This is the left wall of a cable reel's cabinet, 120 a year. It carries half of a 20 kg drum and up to 730 N of belt pull. Places are (back, up) in mm from the cabinet's front lower corner. Flange bearings: drum (365,240), winding screw (55,340), M6 bolts 28 above and below. Motor: four M6 posts, radius 46 round (115,77.5), first at 78°. Belt idler: M6 (225,324.5). M5 bars, which must not turn: (12,12) (588,12) (588,468) (82,468) (45,468) (-13,414); flush outside, mostly under flat outer sheets: (205,468) (322,468) (350,468) (325,12) (482,12) (545,106) (-19,291), and a short block (-49,264). M6 rods: (20,280) (-61,246.5) (-34,162) (-4,186) (22,97) (-62,222). Profile: (0,2) (0,120) (-72,172, radius 42) (-72,260) (-14,312) (-14,400) (-25,400) (-25,442) (10,478) (600,478) (600,2). Window post: M4 (-3.5,344) (-3.5,370), flush outside. Outer sheets, M4: (84,34) (84,446) (318,34) (318,230) (318,446) (342,34) (342,230) (342,446) (586,34) (586,446) (100,8) (500,8) (135,472) (535,472). Cable clips inside, M4: (130,434) (270,434) (450,434) (584,380) (584,200) (290,33) (430,33). A hand crank must reach the drum's shaft. The van is damp. The clips hold 230 V leads, and the wall is earthed through the bars, which are bare aluminium.

Everything heavy bolts to this wall from outside, so it is one flat sheet. The laser cuts its outline and openings; countersinks and threads follow on the drill. No tool is needed for 120 a year.

I take 5 mm aluminium. An M6 countersunk head sinks 3.7 mm, so every screw under the outer sheets lies flush. The same thickness gives M4 threads seven turns, enough to hold those sheets and the cable clips without nuts.

A single screw would let a square bar turn. Each of the 13 long bars therefore gets a 3 mm dowel beside its screw.

Three openings with 25 mm corners, between the bearings, motor and bars, take out about 1 kg. A 22 mm hole at the drum's axis lets the crank in; there is another at the winding screw. The right wall also has a countersunk M4 hole at (365,290), for a slip ring; it would have no mate on this side, so this wall goes without it.

The plate is powder-coated against the damp, but masked on the inside where each bar's 20 mm square end bears. Coated there, it could lose its earth, and a chafed mains lead would make it live. The threads and dowel holes are masked too.

CAD program (build123d, mm):

```python
"""Left plate."""

from math import atan2, cos, degrees, radians, sin
from build123d import *

CLEARANCE = {1.6: 1.8, 2: 2.4, 2.5: 2.9, 3: 3.4, 4: 4.5, 5: 5.5, 6: 6.6}  # ISO 273, medium
TETHER_D = 7.5
REEL_L = 600
REEL_H = 480
PLATE_T = 5
SKIN = 2
NOSE = [(0, SKIN), (0, 120), (-72, 172, 40), (-72, 260), (-14, 312)]
STRIP = [(-25, 400), (-25, 442), (12, REEL_H), (69.5, REEL_H)]
RAIL = 20
RAIL_DOWEL = (6, 6)
RAIL_LOW, RAIL_HIGH = SKIN + RAIL / 2, REEL_H - SKIN - RAIL / 2
HANDLE_Y = (205, 322)
CORNER_RAILS = [(12, RAIL_LOW), (588, RAIL_LOW), (588, RAIL_HIGH), (82, RAIL_HIGH)]
TOP_RAILS = [(y, RAIL_HIGH) for y in (*HANDLE_Y, 350)]
STRIP_RAILS = [(45, RAIL_HIGH), (-13, 414)]
APRON_SCREWS = (20, 60)
HOOD = [(470, SKIN + 0.3), (470, 70), (530, 118), (594, 118), (594, 132)]  # it shuts board, inlet and earth studs off from the wet drum
LOW_RAILS = [(325, RAIL_LOW), (HOOD[0][0] + SKIN + RAIL / 2, RAIL_LOW), (545, HOOD[2][1] - SKIN - RAIL / 2)]  # for the floor and the hood
FRONT_COVER_SCREWS = [(84, 34), (84, 446), (318, 34), (318, 230), (318, 446)]
REAR_COVER_SCREWS = [(342, 34), (342, 230), (342, 446), (586, 34), (586, 446)]
TRIM_STARTS, TRIM_END, TRIM_SCREW_Y, TRIM_SCREW_Z = (24.5, 94.5), 575.5, 200, 8
WINDOW_Y = -14
WINDOW_Z = (314, 400)
PANE_T = 3
POST = 15
POST_SCREW_Z = (344, 370)
CABLE_Z = 234
ROD_D, GUIDE_ROD, SLOT_ROD, GUIDE_PIVOT, GUIDE_STOP = 16, (20, 280), (-61, 246.5), (-34, 162), (-4, 186)
SLOT_SILL = (NOSE[3][0] + SKIN + ROD_D / 2, CABLE_Z - (TETHER_D + ROD_D) / 2 - 0.25)  # the rod that the tether slides over, clear of the sheet's edge
GUIDE_TAIL = 95
GUIDE_SWING = 40
TAIL_UNDERSIDE = 6  # from the guide arm's middle line down to its tail's underside, which stops on the rod at (22, 97)
DRUM_AT = (365, 240)
SHAFT_HOLE_D = 22
UNIT_BOLTS = 56
WIND_AT = (55, 340)
REEL_MOTOR_AT = (115, 77.5)
MOTOR_SPACER_R = 46
MOTOR_SPACER_ANGLE = 78
TENSION_AT = (220, 324.5)
TENSION_THROW = 5
TENSION_SCREW = (TENSION_AT[0] + TENSION_THROW, TENSION_AT[1])
RUN_TOP = 446
RUN_BACK = 572
RUN_LOW = 45
CLIP_REACH = 12
CLIPS = [*[(y, RUN_TOP - CLIP_REACH, 90) for y in (130, 270, 450)], *[(RUN_BACK + CLIP_REACH, z, 180) for z in (380, 200)], *[(y, RUN_LOW - CLIP_REACH, 90) for y in (290, 430)]]
TOP = (Align.CENTER, Align.CENTER, Align.MAX)
DOWN = Rot(180, 0, 0)


def polar(r, angle, centre=(0, 0)):
    return centre[0] + r * cos(radians(angle)), centre[1] + r * sin(radians(angle))


def on_slope(a, b, along):
    """A place on the reel's skin, so far from a toward b; its z points out of the cabinet."""
    angle = degrees(atan2(b[1] - a[1], b[0] - a[0]))
    return Pos(0, *polar(along, angle, a)) * Rot(angle, 0, 0)


APRONS = [on_slope(*NOSE[3:], along) for along in APRON_SCREWS]
UNDER_APRON, ANCHOR_PLACE = [at * Pos(0, 0, -SKIN - RAIL / 2) for at in APRONS], Pos(0, *CORNER_RAILS[1])
RAIL_PLACES = [UNDER_APRON[1], *[Pos(0, y, z) for y, z in (*TOP_RAILS, *LOW_RAILS, *STRIP_RAILS, CORNER_RAILS[0], *CORNER_RAILS[2:])]]
RAIL_DOWELS = [tuple((at * Pos(0, *RAIL_DOWEL)).position)[1:] for at in (*RAIL_PLACES, ANCHOR_PLACE)]
HIDDEN_RAILS = [*[tuple(at.position)[1:] for at in UNDER_APRON], *TOP_RAILS, *LOW_RAILS]
GUIDE_LIMIT = polar(TAIL_UNDERSIDE + ROD_D / 2, -GUIDE_SWING - 90, polar(GUIDE_TAIL - 10, -GUIDE_SWING, GUIDE_PIVOT))
RODS = [GUIDE_ROD, SLOT_ROD, GUIDE_STOP, GUIDE_LIMIT, GUIDE_PIVOT]
UNIT_SCREWS = [(y, z + k * UNIT_BOLTS / 2) for y, z in (DRUM_AT, WIND_AT) for k in (-1, 1)]
MOTOR_SPACERS = [polar(MOTOR_SPACER_R, MOTOR_SPACER_ANGLE + 90 * k) for k in range(4)]
TRIM_SCREWS = [((start + TRIM_END) / 2 + k * TRIM_SCREW_Y, z) for start, z in zip(TRIM_STARTS, (TRIM_SCREW_Z, REEL_H - TRIM_SCREW_Z)) for k in (-1, 1)]


def outline(points, plane=Plane.XY):
    """A closed outline through (u, v); a third number rounds that corner or, if negative, chamfers it."""
    corners = []
    for before, (u, v, *edge), after in zip([points[-1], *points], points, [*points[1:], points[0]]):
        if edge and edge[0] < 0:
            corners += [polar(-edge[0], degrees(atan2(p[1] - v, p[0] - u)), (u, v)) for p in (before, after)]
        else:
            corners.append((u, v))
    with BuildSketch(plane) as s:
        Polygon(*corners, align=None)
        for u, v, *edge in points:
            if edge and edge[0] > 0:
                fillet(s.vertices().sort_by_distance((u, v, 0))[0], edge[0])
    return s.sketch


def box_outline(u, v, radius=0, plane=Plane.XY):
    return outline([(u[0], v[0], radius), (u[1], v[0], radius), (u[1], v[1], radius), (u[0], v[1], radius)], plane)


def drilled(d, depth):
    Cylinder(d / 2, depth, align=TOP, mode=Mode.SUBTRACT)


def countersunk(size, depth):
    """For an ISO 10642 screw."""
    drilled(CLEARANCE[size], depth)
    Cone(size / 2, 1.12 * size, 0.62 * size, align=TOP, mode=Mode.SUBTRACT)


outward = -1
front_opening = (150, 290)
bores = {SHAFT_HOLE_D: [WIND_AT, DRUM_AT], 3: RAIL_DOWELS}
more_screws = [TENSION_SCREW, *[(REEL_MOTOR_AT[0] + y, REEL_MOTOR_AT[1] + z) for y, z in MOTOR_SPACERS]]

face = lambda points: [Pos(y, z, outward * PLATE_T) * (Pos() if outward > 0 else DOWN) for y, z in points]
top = REEL_H - SKIN
edge = [*[(y, z, r[0] + SKIN if r else 0) for y, z, *r in NOSE], (WINDOW_Y, WINDOW_Z[1]), *STRIP[:2], (STRIP[2][0] - SKIN, top), (REEL_L, top), (REEL_L, SKIN)]
with BuildPart() as p:
    extrude(outline(edge), amount=outward * PLATE_T)
    for y, z in (((100, 305), front_opening), ((200, 400), (60, 125)), ((435, 555), (140, 415))):
        extrude(box_outline(y, z, 25), amount=outward * PLATE_T, mode=Mode.SUBTRACT)
    for d, places in bores.items():
        with Locations(*face(places)):
            drilled(d, PLATE_T)
    with Locations(*face(CORNER_RAILS + STRIP_RAILS)):
        drilled(CLEARANCE[5], PLATE_T)
    with Locations(*face(HIDDEN_RAILS)):
        countersunk(5, PLATE_T)
    with Locations(*face([*RODS, SLOT_SILL, *UNIT_SCREWS, *more_screws])):
        countersunk(6, PLATE_T)
    with Locations(*face([(WINDOW_Y + PANE_T + POST / 2, z) for z in POST_SCREW_Z])):
        countersunk(4, PLATE_T)
    with Locations(*face(FRONT_COVER_SCREWS + REAR_COVER_SCREWS + TRIM_SCREWS + [clip[:2] for clip in CLIPS])):
        drilled(4, PLATE_T)

result = p.part
```
